When a folding camera is shut, each strut link must not swing on past its folded place. This part stops it.

- Datum: camera's middle plane, sideways outward.
- Body wall: cast aluminium, from about 36.5 to 38.35 mm, with a steel shell outside it at 38.4 mm.
- Link: 1 mm sheet between 34.3 and 35.3 mm, with a straight-edged lug 4 mm wide. The lug's pivot is 9.0 mm from this part's axis. Folded, the lug's edge lies 3.25 mm from that axis and must not be touched.
- Another link passes at 33.25 mm and inward.
- Load: a finger pushing 10 N at 40 mm from the pivot puts about 53 N sideways on this part.
- Access for fitting is from the inside only.
- Two per camera, 40,000 a year.

A short headed pin does this, pressed into the wall from inside. At 40,000 a year it is cold-headed from C10C steel, its shank knurled, and blackened.

The head is 6 mm across, which leaves 0.25 mm to the folded lug, so it acts only on overtravel. It stands 2.3 mm high, from 36.4 to 34.1 mm, crossing the link's plane and staying 0.85 mm clear of the other link. The tip's edge is rounded 0.6 mm.

The shank is 3.08 mm across over the knurl, for a 3.0 mm hole, and 1.8 mm long. It ends 0.2 mm short of the shell. The 53 N acts about 1.7 mm from the wall; 90 N·mm on a 3 mm shank is about 34 MPa, low for soft steel.

CAD program (CadQuery, mm):

```python
"""Stop stud. Z = 0 is the head's seat, 36.4 mm from the camera's middle plane; +Z points outward, into the wall."""

import cadquery as cq

HEAD_D = 6
PIVOT_D = 3

result = (
    cq.Workplane("XY")
    .circle(HEAD_D / 2)
    .extrude(-2.3)
    .faces("<Z")
    .edges()
    .fillet(0.6)
    .faces(">Z")
    .workplane(origin=(0, 0, 0))
    .circle((PIVOT_D + 0.08) / 2)
    .extrude(1.8)
    .faces(">Z")
    .edges()
    .fillet(0.2)
)
```
